Design the fixed column of a six-axis robot arm; it houses the base joint's drive. Datum: joint axis, floor at z = 0, x forward, mm.

- Floor: four M10 at (±80, ±80).
- Reducer: 115 flange seated at z = 147, twelve M4 on a 102 circle, 4 mm pin on it at +x; its 90 body reaches 8 lower.
- Motor: 60 square, 114 long, upright at x = −83. Its plate hangs from z = 126 on M6 at (−40, ±54) and (−58, ±38); a belt joins it to the reducer from below.
- Top face z = 189: seal 140 × 154 × 5 round a turning hub; stop block on two M10 at (−133, ±15). The shoulder turns above z = 190; at the joint's zero a 3 mm pin through it enters the top face at (−101, 0).
- Eight shoulder screws on a 126 circle are driven from below.
- Rear plate at x = −179: M4 at y = ±60, z = 14, 93, 173.
- Earth: an M4 screw on either side, at (34, ±87), z = 19.

Peak tilt is 258 N m, torque 127 N m. IP67. 1,500 a year.

The base is a hollow box with a deck inside, so I cast it in A356 in a gravity die round a sand core. At 1,500 a year the die pays, where milling from solid would waste most of a 26 kg billet.

Walls are 5 mm. The drum widens from 91 to 98 mm radius toward the top, and its flat sides stand 83 mm from the axis; that leaves 6 mm round the 154 mm seal seat. A rear box, 132 wide, makes room for the motor.

The deck is 14 mm thick at the reducer's seat. Inside a 110 mm circle it is hollowed to 7 mm, which still gives the M4 screws 7 mm of thread. At 4 kN each and a friction of 0.15 they hold 12 × 4 × 0.15 × 51 = 367 N m against 127.

The foot is 13 mm thick. With the arm over a corner of the foot, tilt loads the bolt opposite with about 258 / 0.226 = 1.1 kN. Eight 10 mm holes in the deck let a key reach the shoulder's screws. The bottom is open for motor and belt, with a recessed, tapped land for a closing plate.

The model, in FreeCAD:

```python
"""Base."""

import math
import FreeCAD as App
import Part
from FreeCAD import Vector

FRONT, BACK, LEFT, RIGHT, UP, DOWN = Vector(1, 0, 0), Vector(-1, 0, 0), Vector(0, 1, 0), Vector(0, -1, 0), Vector(0, 0, 1), Vector(0, 0, -1)
PITCH = {4: 0.7, 10: 1.5}
CLEAR = {10: 11}
DRAFT = 1.5
LEAN = math.tan(math.radians(DRAFT))
WALL, STOCK = 5, 1.5  # of the castings
DOWEL_HOLE = 6
INDEX = (3, 3.5)  # diameter and depth of the hole that a pin through the shoulder drops into at the joint's zero
UNIT_OD, UNIT_PCD, UNIT_SCREWS, UNIT_M, UNIT_BODY = 115, 102, 12, 4, 90


def pitch_radius(pitch, teeth):
    return teeth * pitch / math.tau


def centres(pitch, teeth, driver, driven):
    """The distance between the pulleys at which a belt is tight."""
    step = pitch_radius(pitch, driven) - pitch_radius(pitch, driver)
    free = (teeth - (driver + driven) / 2) * pitch / 2
    apart = free
    for _ in range(8):
        apart = (free - step * math.asin(step / apart)) / math.cos(math.asin(step / apart))
    return apart


def polar(r, angle):
    return r * math.cos(math.radians(angle)), r * math.sin(math.radians(angle))


def ring(pcd, count, start=0.5):
    """A bolt circle; its first hole stands that share of a step off the first axis."""
    return [polar(pcd / 2, 360 * (k + start) / count) for k in range(count)]


def both(spots):
    """Spots and their images across the first axis."""
    return [(a, s * b) for a, b in spots for s in (1, -1)[:1 + bool(b)]]


FOOT, FOOT_T, FOOT_R, FOOT_WAIST, FOOT_BOLTS = 93, 13, 12, 85, 80
DRUM_R, DRUM_FLAT, DRUM_TOP = (91, 98), 83, 189
BOX_X, BOX_HALF, BOX_Z = -179, 66, (4, 183)
DATUM_X, DATUM_HALF = 95.5, 30
EARTH_AT, EARTH_Y = (34, 19), 87
STOP_BODY = (-119.5, -147, 29)
STOP_SCREWS = both([(-133, 15)])
J1_INDEX = (-101, 0)
BASE_FLOOR = 12.5
BOTTOM_SEAT = 8
BOTTOM_LAND = 11
BOTTOM_OPENING = [(0, 0, 70), (-110, 40, 12), (-110, -40, 12)]
BOTTOM_SCREWS = both([(75.5, 0), *[polar(75.5, 32 * k) for k in (1, 2, 3)], (-50, 68), (-92, 61), (-127.5, 40), (-127.5, 0)])  # about 42 apart
REAR_OPENING, REAR_FRAME = (54, 18, 169), 14  # half width, bottom, top; depth of its frame
REAR_SCREWS = [(y, z) for y in (-60, 60) for z in (14, 93, 173)]
J1_SEAT, DECK = 147, (133, -68)  # the unit's seat; the deck's underside and its rear edge
DECK_WING = (23, -122)  # from this half width that edge runs out along the box's walls, to this x
DECK_RELIEF, BELT_WAY = (140, 110), 37  # under the unit's screws the deck is hollowed to this height and diameter, and over the belt to this half width
J1_MOTOR, J1_FACE = (-centres(5, 66, 25, 40), 0), 121
J1_PLATE = 5
J1_POSTS = both([(-40, 54), (-58, 38)])  # a short key reaches their screws through the rear opening
DECK_NOTCH = 56  # round the motor's pulley, so that the belt passes over its flange
HUB_D = 140
HUB_Z = (182, 194)
HUB_PCD = 126
HUB_SCREWS = 8
J1_SEAL = (HUB_D, 154, 5)


def wrap(circles, inset=0.0):
    """The arcs (start, middle, end) of an outline; straight tangents join them."""
    circles = [(x, y, r - inset) for x, y, r in circles]
    leave = [math.atan2(b[1] - a[1], b[0] - a[0]) - math.acos((a[2] - b[2]) / math.dist(a[:2], b[:2])) for a, b in zip(circles, circles[1:] + circles[:1])]
    arcs = []
    for (x, y, r), first, last in zip(circles, leave[-1:] + leave, leave):
        turn = (last - first) % math.tau - (math.tau if r < 0 else 0)
        arcs.append([(x + r * math.cos(first + turn * t), y + r * math.sin(first + turn * t)) for t in (0, 0.5, 1)])
    return arcs


def at_x(x, spots):
    return [Vector(x, y, z) for y, z in spots]


def at_y(y, spots):
    return [Vector(x, y, z) for x, z in spots]


def at_z(z, spots):
    return [Vector(x, y, z) for x, y in spots]


def loop(arcs, place, level):
    """The closed wire of those arcs and the lines between them, on the plane that place (at_x, at_y, at_z) puts at a level."""
    edges = []
    for arc, then in zip(arcs, arcs[1:] + arcs[:1]):
        edges.append(Part.Arc(*place(level, arc)).toShape())
        if math.dist(arc[2], then[0]) > 1e-6:
            edges.append(Part.makeLine(*place(level, [arc[2], then[0]])))
    return Part.Wire(edges)


def prism(circles, place, level, way, height):
    """An outline drawn out along a way."""
    return Part.Face(loop(wrap(circles), place, level)).extrude(way * height)


def oblong(x0, x1, y0, y1, r):
    return [(x1 - r, y0 + r, r), (x1 - r, y1 - r, r), (x0 + r, y1 - r, r), (x0 + r, y0 + r, r)]


def slab(circles, half):
    """An outline drawn out to y = -half and half, where it has its size; it is drafted from the parting at y = 0."""
    sections = [loop(wrap(circles, inset), at_y, y) for y, inset in ((-half, 0), (0, -half * LEAN), (half, 0))]
    return Part.makeLoft(sections, True, True)


def rods(starts, way, d, length):
    """Round bars from those points along a way."""
    return [Part.makeCylinder(d / 2, length, p, way) for p in starts]


def block(x0, x1, y0, y1, z0, z1):
    return Part.makeBox(x1 - x0, y1 - y0, z1 - z0, Vector(x0, y0, z0))


def corners(sizes):
    return [(s * sizes[0] / 2, t * sizes[1] / 2) for s, t in ((1, -1), (1, 1), (-1, 1), (-1, -1))]


def holes(way, spots, d, depth):
    """Drilled against the way that their face looks, with a flat end or right through."""
    return [Part.makeCylinder(d / 2, depth + 0.2, p + way * 0.2, way * -1) for p in spots]


def taps(way, spots, m, depth):
    """Blind threads with their pilot holes."""
    r = (m - PITCH[m]) / 2
    pilot_depth = depth + 2 * PITCH[m]
    tools = []
    for p in spots:
        thread, pilot = holes(way, [p], m, depth)[0], holes(way, [p], 2 * r, pilot_depth)[0]
        tip = Part.makeCone(r, 0, r * math.tan(math.radians(20)), p - way * pilot_depth, way * -1)
        tools.append(thread.fuse([pilot, tip]))
    return tools


def lead_in(z, d, lead=0.5):
    """The chamfer at the mouth of a round seat that opens upwards at z."""
    return [Part.makeCone(d / 2 - lead, d / 2 + lead, 2 * lead, Vector(0, 0, z - 2 * lead))]


def drum_section(z, inset=0.0):
    r = DRUM_R[0] + (DRUM_R[1] - DRUM_R[0]) * z / DRUM_TOP - inset
    blend, y = 40 - inset, DRUM_FLAT - 40
    x = math.sqrt((r - blend) ** 2 - y ** 2)
    middle = (math.atan2(y, x) + math.pi / 2) / 2
    a, b = x * r / (r - blend), y * r / (r - blend)
    c, d = x + blend * math.cos(middle), y + blend * math.sin(middle)
    top = y + blend
    arcs = [[(a, -b), (r, 0), (a, b)],
            [(a, b), (c, d), (x, top)],
            [(-x, top), (-c, d), (-a, b)],
            [(-a, b), (-r, 0), (-a, -b)],
            [(-a, -b), (-c, -d), (-x, -top)],
            [(x, -top), (c, -d), (a, -b)]]
    return loop(arcs, at_z, z)


def base_body():
    # the foot's top falls to both sides by the draft
    ear = FOOT - FOOT_R
    half = [(FOOT - 10, 0, 12), (ear, ear, FOOT_R), (ear - 22, FOOT_WAIST + 10, -10), (22 - ear, FOOT_WAIST + 10, -10), (-ear, ear, FOOT_R)]
    foot = prism(half + [(-x, -y, r) for x, y, r in half], at_z, -5, UP, FOOT_T + 10)
    reach, high = 130, FOOT_T + 0.9 + FOOT * LEAN
    fall = reach * LEAN
    section = at_x(-400, [(-reach, -10), (reach, -10), (reach, high - fall), (0, high), (-reach, high - fall), (-reach, -10)])
    foot = foot.common(Part.Face(Part.makePolygon(section)).extrude(FRONT * 800))

    box = slab(oblong(BOX_X - 6, -20, *BOX_Z, 5), BOX_HALF)
    box = box.makeFillet(4, [e for e in box.Edges if abs(abs(e.CenterOfMass.y) - BOX_HALF) < 1e-4])

    drum = Part.makeLoft([drum_section(4), drum_section(DRUM_TOP + 5)], True, True)
    stop = slab(oblong(STOP_BODY[1] - 1, -DRUM_R[0], BOX_Z[1] - 4, DRUM_TOP + 10, 3), STOP_BODY[2] + 1)
    datum = slab(oblong(FOOT - 6, DATUM_X + 1, 0.5, FOOT_T, 1), DATUM_HALF)
    length = EARTH_Y - DRUM_FLAT + 3
    earths = [Part.makeCone(8.5, 8.5 - length * math.tan(math.radians(5)), length, at_y(way.y * (DRUM_FLAT - 3), [EARTH_AT])[0], way) for way in (LEFT, RIGHT)]

    body = drum
    for part in [stop, box, foot, datum, *earths]:
        body = body.fuse(part)
    return body.removeSplitter()


def base_core():
    wide, low, high = REAR_OPENING
    left = [(110, 100), (DECK_WING[1], 100), (DECK_WING[1], BOX_HALF - WALL + 1), (DECK[1], DECK_WING[0])]
    points = left + [(x, -y) for x, y in left[::-1]]
    deck = Part.Face(Part.makePolygon(at_z(DECK[0], points + points[:1]))).extrude(UP * (J1_SEAT + STOCK - DECK[0]))
    deck = deck.cut(rods([Vector(0, 0, DECK_RELIEF[0])], DOWN, DECK_RELIEF[1], 10)[0])
    deck = deck.cut(block(DECK_WING[1], 0, -BELT_WAY, BELT_WAY, DECK[0] - 1, DECK_RELIEF[0]))
    deck = deck.cut(rods(at_z(DECK[0] - 1, [J1_MOTOR]), UP, DECK_NOTCH, 20)[0])
    deck = deck.fuse(rods(at_z(J1_FACE + J1_PLATE - STOCK, J1_POSTS), UP, 14, 20)).removeSplitter()

    core = Part.makeLoft([drum_section(BASE_FLOOR, WALL), drum_section(HUB_Z[0] - 4, WALL)], True, True)
    core = core.fuse(prism(oblong(WALL - BOX_HALF, BOX_HALF - WALL, BASE_FLOOR, HUB_Z[0] - 4, 8), at_x, BOX_X + REAR_FRAME, FRONT, -BOX_X - 40)).removeSplitter()
    core = core.cut(deck)
    core = core.cut(rods(at_z(BOTTOM_SEAT, BOTTOM_SCREWS), UP, 10.5, 11.5))
    for way in (LEFT, RIGHT):
        core = core.cut(rods(at_y(way.y * (DRUM_FLAT - 8), [EARTH_AT]), way, 11, 6)[0])
    core = core.cut(rods(at_z(DRUM_TOP - 23, STOP_SCREWS), UP, 20, 14))
    core = core.fuse(prism(oblong(-wide, wide, low, high, 12), at_x, BOX_X - 20, FRONT, REAR_FRAME + 22))
    core = core.fuse(prism(BOTTOM_OPENING, at_z, -20, UP, 40))
    return core.removeSplitter()


POST_SWEEP = 154  # the posts' ends are faced by a disc that goes in through the deck
EAR_CUTTER = (70, 5)  # the flats under the foot's washers are swept by a disc that comes in from each corner, and stops 1 short of the rear box
EAR_SEAT = corners((2 * (FOOT_BOLTS + 6), 2 * (BOX_HALF + 1) + EAR_CUTTER[0]))

BASE_CUTS = [
    holes(UP, at_z(J1_SEAT + STOCK, ring(HUB_PCD, HUB_SCREWS)), 10, J1_SEAT + 2 * STOCK - DECK[0]),
    # underside
    [block(-600, 600, -600, 600, -50, 0)],
    [prism([(x, y, r + BOTTOM_LAND + 0.5) for x, y, r in BOTTOM_OPENING], at_z, -1, UP, BOTTOM_SEAT + 1)],
    taps(DOWN, at_z(BOTTOM_SEAT, BOTTOM_SCREWS), 4, 6.5),
    holes(DOWN, at_z(0, corners((2 * FOOT_BOLTS, 2 * FOOT_BOLTS))), CLEAR[10], FOOT_T + 3),
    # top of the drum
    [block(-600, 600, -600, 600, DRUM_TOP, DRUM_TOP + 50)],
    holes(UP, [Vector(0, 0, DRUM_TOP)], J1_SEAL[1], J1_SEAL[2]),
    lead_in(DRUM_TOP, J1_SEAL[1]),
    holes(UP, [Vector(0, 0, DRUM_TOP - J1_SEAL[2])], HUB_D + 6, 10),
    taps(UP, at_z(DRUM_TOP, STOP_SCREWS), 10, 15.5),
    holes(UP, at_z(DRUM_TOP, [J1_INDEX]), *INDEX),
    # the unit's seat
    holes(UP, at_z(J1_SEAT, ring(UNIT_PCD, 1, 0)), UNIT_M, DOWEL_HOLE),
    holes(UP, [Vector(0, 0, J1_SEAT + 2)], UNIT_OD + 3, 2),
    holes(UP, [Vector(0, 0, J1_SEAT)], UNIT_BODY, 10),
    lead_in(J1_SEAT, UNIT_BODY),
    holes(UP, at_z(J1_SEAT, ring(UNIT_PCD, UNIT_SCREWS)), 4, J1_SEAT - DECK_RELIEF[0] + 0.2),
    holes(UP, at_z(J1_SEAT + STOCK, J1_POSTS), 6, J1_SEAT + 2 * STOCK - J1_FACE - J1_PLATE + 0.2),
    # rear, datum and earth points
    [block(BOX_X - 50, BOX_X, -600, 600, -600, 600)],
    taps(BACK, at_x(BOX_X, REAR_SCREWS), 4, 8),
    [prism(oblong(-FOOT_BOLTS, FOOT_BOLTS, -5, FOOT_T + 6, 1), at_x, DATUM_X, FRONT, 3)],
    taps(LEFT, at_y(EARTH_Y, [EARTH_AT]), 4, 7.5),
    taps(RIGHT, at_y(-EARTH_Y, [EARTH_AT]), 4, 7.5),
    rods([Vector(0, 0, J1_FACE + J1_PLATE)], DOWN, POST_SWEEP, 5),
    rods(at_z(FOOT_T, EAR_SEAT), UP, *EAR_CUTTER),
]

base = base_body().cut(base_core())
for tools in BASE_CUTS:
    base = base.cut(tools)

result = base.removeSplitter()
Part.show(result)
```
